- Closes an insulating tray of four live contacts for good, against water and fingers.
- Datum: the tray's nose and rim; depths are below the rim.
- The tray is 59.7 x 38.4 mm, in glass-filled flame-retardant nylon. Steel lies 1.7 mm above the rim.
- Four pockets at 9 mm pitch, 7.3 mm wide, run from 2 to 49.7 mm.
- Each contact has a notch in its top edges at 31 mm, 2.6 mm long, from 4.3 to 5.8 mm deep. Unplugging may pull a contact towards the nose with 37.5 N.
- Wires about 6 mm across leave each pocket through the wall at 49.7 to 51.7 mm, in round-bottomed slots 6.4 mm wide centred 7.4 mm deep.
- Behind that wall a chamber, 6 x 35.8 mm and 11.8 mm deep, holds a rubber grommet 11.8 mm high. The chamber's rear wall has the same four slots.
- 400 V, 40 A; 20,000 a year.

One moulding can shut the tray, hold the contacts and grip the wires, if everything hangs from a flat lid. The lid is 1.5 mm thick and leaves 0.2 mm under the steel. I use the tray's own PA6-GF30 V0, so the two weld ultrasonically.

Shallow plugs, 0.8 mm deep and 0.15 mm oversize per side, enter the pockets and the chamber. They melt into a shear joint with the walls. It is broken only at the slots in the rear wall, where the grommet seals. The chamber's plug also squeezes the grommet by 0.8 mm as it goes home.

Four fingers 2 mm thick drop into the contacts' notches with 0.3 mm of play each way. A pull of 37.5 N bends one to about 35 MPa at its root, which this nylon bears. Four more fill the tops of the wire slots, to nip the insulation and spare the weld behind it. They reach 5.1 mm below the rim and leave 5.5 mm of height, which nips a 6 mm wire by 0.5 mm. Fingers 0.4 mm shorter would leave 5.9 mm, which nips that wire by only 0.1 mm and a slightly thinner one not at all. All fingers taper one way, so a plain two-plate mould makes the part.

The part in CadQuery (millimetres):

```python
"""Block cover. Plugs pockets and chamber; its fingers key the contacts and grip the wires.

x runs from the nose of the tray (the block); z rises out of the tray, whose rim is at z = 11.3.
"""

import cadquery as cq

CASE_W = 30
CASE_T = 0.8
PLAY = 0.2
CASE_BORE = CASE_W - 2 * CASE_T
PLUG_W = CASE_BORE - 2 * PLAY
TONGUE_T = 1
DRAFT = 0.5
POLES, PITCH = ("L1", "L2", "L3", "N"), 9
POLE_Y = 4.5  # z of the middle of the contacts' jaws
CONTACT_H = 7.5
JAW_L = 24
JAW_W = 5
TROUGH_L = 16
KEY_X, KEY_W, KEY_DEEP = 27.5, 2.6, 1.5  # notch for the cover's key
SKIN, END_WALL, POCKET_W, POCKET_R, TRAY_H = 1.5, 2, 7.3, 0.3, 38.4
WIRE_SLOT, WIRE_RISE, WIRE_GRIP, WIRE_IN = 6.4, 4.4, 0.9, 6  # the grip leaves 5.5 of the slot's height to a 6 mm wire
WELD_DEEP, WELD_BITE = 0.8, 0.15  # shear joints for the ultrasonic welds
JAW_X = 3.5
CHAMBER_L = 6
CHAMBER_H = 35.8
SILL_X = JAW_X + JAW_L + TROUGH_L + PLAY
CHAMBER_X = SILL_X + WIRE_IN + END_WALL
BLOCK_L = CHAMBER_X + CHAMBER_L + END_WALL
BLOCK_FLOOR, BLOCK_RIM = POLE_Y + JAW_W / 2 - CONTACT_H, PLUG_W / 2 - TONGUE_T - PLAY - SKIN
BLOCK_WIRE = BLOCK_FLOOR + WIRE_RISE
POLE_ROW = [(k - (len(POLES) - 1) / 2) * PITCH for k in range(len(POLES))]


def row(x):
    return [(x, y) for y in POLE_ROW]


def rounded(points, length, width, radius):
    """Rounded rectangles centred on the points, drawn at the block's rim."""
    sketch = cq.Sketch().push(points).rect(length, width).reset().vertices().fillet(radius).reset()
    return cq.Workplane("XY", origin=(0, 0, BLOCK_RIM)).placeSketch(sketch)


plug = CHAMBER_X / 2, CHAMBER_X - 2 * (END_WALL - WELD_BITE), POCKET_W + 2 * WELD_BITE, BLOCK_RIM - WELD_DEEP
grip = CHAMBER_X - END_WALL / 2, END_WALL + 2 * PLAY, WIRE_SLOT + 2 * WELD_BITE, BLOCK_WIRE + WIRE_SLOT / 2 - WIRE_GRIP
key = JAW_X + KEY_X, KEY_W - 3 * PLAY, POCKET_W - 2 * PLAY, BLOCK_FLOOR + CONTACT_H - KEY_DEEP + PLAY

lid = rounded([(BLOCK_L / 2, 0)], BLOCK_L, TRAY_H, 0.8).extrude(SKIN, taper=2 * DRAFT)
lid = lid.union(
    rounded(
        [(CHAMBER_X + CHAMBER_L / 2, 0)],
        CHAMBER_L + 2 * WELD_BITE,
        CHAMBER_H + 2 * WELD_BITE,
        POCKET_R,
    ).extrude(-WELD_DEEP, taper=DRAFT)
)
for x, thick, wide, tip in (plug, grip, key):
    lid = lid.union(rounded(row(x), thick, wide, POCKET_R).extrude(tip - BLOCK_RIM, taper=DRAFT))

result = lid
```
